- Job: the turning shaft of a ball screw that drives a machine carriage.
- Datum: the bearing shoulder at the short end, 0 mm; positive towards the motor.
- Nut: 3.969 mm balls on a 32 mm circle, two right-hand starts, 20 mm lead, 33 mm bore. It works anywhere from 0 to 720 mm. The wipers at its ends run 0.15 mm clear of the shaft, with ribs in the tracks and in a flute along the middle of each land.
- Bearings: 20 mm bore, 28 mm wide, against shoulders at 0 and 720 mm, each clamped by an M20 x 1 locknut. The one at 720 mm takes the thrust.
- Coupling: 18 mm clamp bore, up to the shaft's tip at 805 mm. A 4 mm dog point enters at 796.5 mm.
- The short end stops at −45 mm.
- Load: 20 kN with 71 N m; 35 kN at standstill; 2,700 rpm.
- Axial play under 0.08 mm; lead error under 0.05 mm in 300 mm.
- Greased; some chips and coolant mist.
- 2,000 a year.

The tracks must be hard and the lead true over 720 mm. Quenching would bend so long a shaft, so it is 31CrMoV9, milled to size in tempered bar and then nitrided. The ends are turned and their seats ground.

Each groove is a Gothic arch of 2.1 mm arcs that touches the ball at 45°, with 0.01 mm of play at each contact. A relief along its root, down to 27.7 mm, holds grease and keeps the balls on the flanks. The lands are 31 mm across, 1 mm clear of the nut's bore all round, and carry a shallow flute for the wipers' ribs.

The journals are smaller than the root, so the grooves run out freely at both shoulders. Each seat is 26 mm long with its grinding relief. The 28 mm bearing covers the thread relief behind it, and the locknut meets the bearing first.

That relief, 18.5 mm across, is the tightest section under thrust: 20,000 / 269 = 74 MPa, plus 57 MPa of shear. At standstill it bears 35,000 / 269 = 130 MPa, plus 90 MPa of shear: the thrust would turn a free screw, and holding it takes up to 35,000 × 0.02 / 2π = 111 N m through the coupling. Its corners are rounded to 0.8 mm.

The part in CadQuery (millimetres):

```python
"""Screw shaft."""

import cadquery as cq
from math import hypot, pi, radians, sin, sqrt

LEAD, STARTS, PITCH_R, BALL_D = 20, 2, 16, 3.969
ARCH_R, CONTACT, TRACK_PLAY = 2.1, 45, 0.01  # Gothic arch, play at each contact
ARCH_OFFSET = (ARCH_R - BALL_D / 2 - TRACK_PLAY) * sin(radians(CONTACT))
CHAMFER = 0.5
SHAFT_D, THREAD_L, TAIL_L, DRIVE_L = 31, 720, 45, 85
TRACK_Z = 5  # where the first groove crosses +x
ROOT_D, ROOT_R = 27.7, 1.5  # relief along the track's root, which holds grease and keeps the balls on the flanks
FLUTE_R, FLUTE_DEPTH = 3, 0.25  # shallow flute along the middle of each land
SEAT_D, SEAT_L = 20, 26  # ISO 286 h6 at both ends, for bearing sets 28 wide (two 7602020, or a 6204 and a spacer)
LOCK_D = 20
LOCK_L = 23
STUB_D = 18  # coupling stub, h7
RELIEF_W, RELIEF_R, SEAT_RELIEF_D, LOCK_RELIEF_D = 2, 0.8, 19.4, 18.5  # rounded run-outs for grinding wheel and threading tool
DOG_D, DOG_MOUTH, DOG_BACK = 4, 5, 8.5  # an ISO 4028 M6 dog point places the clamp coupling
DOG_DEPTH = 4
CENTRE_D, CENTRE_DEPTH, CENTRE_MOUTH = 2.5, 5, 5.3  # DIN 332 A
TIP_Z = THREAD_L + DRIVE_L
LOCK_Z = THREAD_L + SEAT_L
STUB_Z = LOCK_Z + LOCK_L
CIRCUITS = [cq.Location((0, 0, 0), (0, 0, 1), 360 * k / STARTS) for k in range(STARTS)]
# Square to the groove, x outward, origin at the ball's centre
SECTION = cq.Plane(origin=(PITCH_R, 0, 0), xDir=(1, 0, 0), normal=(0, 2 * pi * PITCH_R, LEAD))
HELIX_SCALE = 1000  # the helix is drawn wide and narrowed, which makes it fine enough for its turns to join


def on_track(z):
    """The screw motion that follows a groove to height z."""
    return cq.Location((0, 0, z), (0, 0, 1), 360 * z / LEAD)


def along_track(section, angle):
    """A section (x outward, origin at the ball's centre) swept along the groove."""
    narrow = cq.Matrix([[1 / HELIX_SCALE, 0, 0, 0], [0, 1 / HELIX_SCALE, 0, 0], [0, 0, 1, 0]])
    helix = cq.Wire.makeHelix(LEAD, LEAD * angle / 360, PITCH_R * HELIX_SCALE).transformGeometry(narrow)
    return section.sweep(cq.Workplane(obj=helix), isFrenet=True, transition="transformed")


def gothic_arch():
    """The track's section, with the relief along its root."""
    reach = sqrt(ARCH_R**2 - ARCH_OFFSET**2) - ARCH_OFFSET
    contact = (BALL_D / 2 + TRACK_PLAY) * sin(radians(CONTACT))
    # The relief's circle meets the flank's circle at (x, y)
    root_x = ROOT_D / 2 + ROOT_R - PITCH_R
    run = ARCH_OFFSET - root_x
    dist = hypot(run, ARCH_OFFSET)
    along = (ROOT_R**2 - ARCH_R**2 + dist**2) / (2 * dist)
    across = sqrt(ROOT_R**2 - along**2)
    x = root_x + (along * run + across * ARCH_OFFSET) / dist
    y = (across * run - along * ARCH_OFFSET) / dist
    return (
        cq.Workplane(SECTION)
        .moveTo(0, reach)
        .threePointArc((-contact, contact), (x, y))
        .threePointArc((root_x - ROOT_R, 0), (x, -y))
        .threePointArc((-contact, -contact), (0, -reach))
        .close()
    )


def flute():
    """The section of the flute in a land."""
    return cq.Workplane(SECTION).moveTo(SHAFT_D / 2 - FLUTE_DEPTH + FLUTE_R - PITCH_R, 0).circle(FLUTE_R)


def grooves(section, start, end, phase=0):
    """A groove for each start, turn by turn; one crosses +x at the height phase."""
    turn = along_track(section, 360).solids().val().moved(cq.Location((0, 0, phase)))
    heights = range(int(start - BALL_D), int(end + BALL_D), LEAD)
    return [turn.moved(circuit * on_track(z - phase)) for circuit in CIRCUITS for z in heights]


land, seat, lock, stub, c = SHAFT_D / 2, SEAT_D / 2, LOCK_D / 2, STUB_D / 2, CHAMFER
neck, root = SEAT_RELIEF_D / 2, LOCK_RELIEF_D / 2
tracks = grooves(gothic_arch(), 0, THREAD_L, TRACK_Z)
flutes = grooves(flute(), 0, THREAD_L, TRACK_Z + LEAD / STARTS / 2)

# Reliefs at both shoulders and behind both locknut threads
reliefs = (
    cq.Workplane("XZ")
    .pushPoints([(root, -SEAT_L - RELIEF_W), (neck, -RELIEF_W), (neck, THREAD_L), (root, LOCK_Z)])
    .rect(2 * RELIEF_W, RELIEF_W, centered=False)
    .revolve(360, (0, 0), (0, 1))
    .edges("%CIRCLE")
    .fillet(RELIEF_R)
)
thread = cq.Workplane("XY").circle(land).extrude(THREAD_L).edges("%CIRCLE").chamfer(c)

shaft = (
    cq.Workplane("XZ")
    .polyline([
        (0, -TAIL_L), (stub, -TAIL_L), (lock, lock - stub - TAIL_L), (seat, 0), (seat, THREAD_L),
        (lock, STUB_Z - lock + stub), (stub, STUB_Z), (stub, TIP_Z - c), (stub - c, TIP_Z), (0, TIP_Z),
    ])
    .close()
    .revolve(360, (0, 0), (0, 1))
    .cut(reliefs)
    .union(thread)
)
shaft = shaft.copyWorkplane(cq.Workplane("XY", origin=(0, 0, TIP_Z))).cskHole(CENTRE_D, CENTRE_MOUTH, 60, CENTRE_DEPTH)
shaft = shaft.copyWorkplane(cq.Workplane("YX", origin=(0, 0, -TAIL_L))).cskHole(CENTRE_D, CENTRE_MOUTH, 60, CENTRE_DEPTH)
shaft = shaft.copyWorkplane(cq.Workplane("ZY", origin=(-stub, 0, TIP_Z - DOG_BACK))).cskHole(DOG_D, DOG_MOUTH, 90, DOG_DEPTH)

result = cq.Workplane(obj=shaft.solids().val().cut(*tracks).clean().cut(*flutes).clean())
```
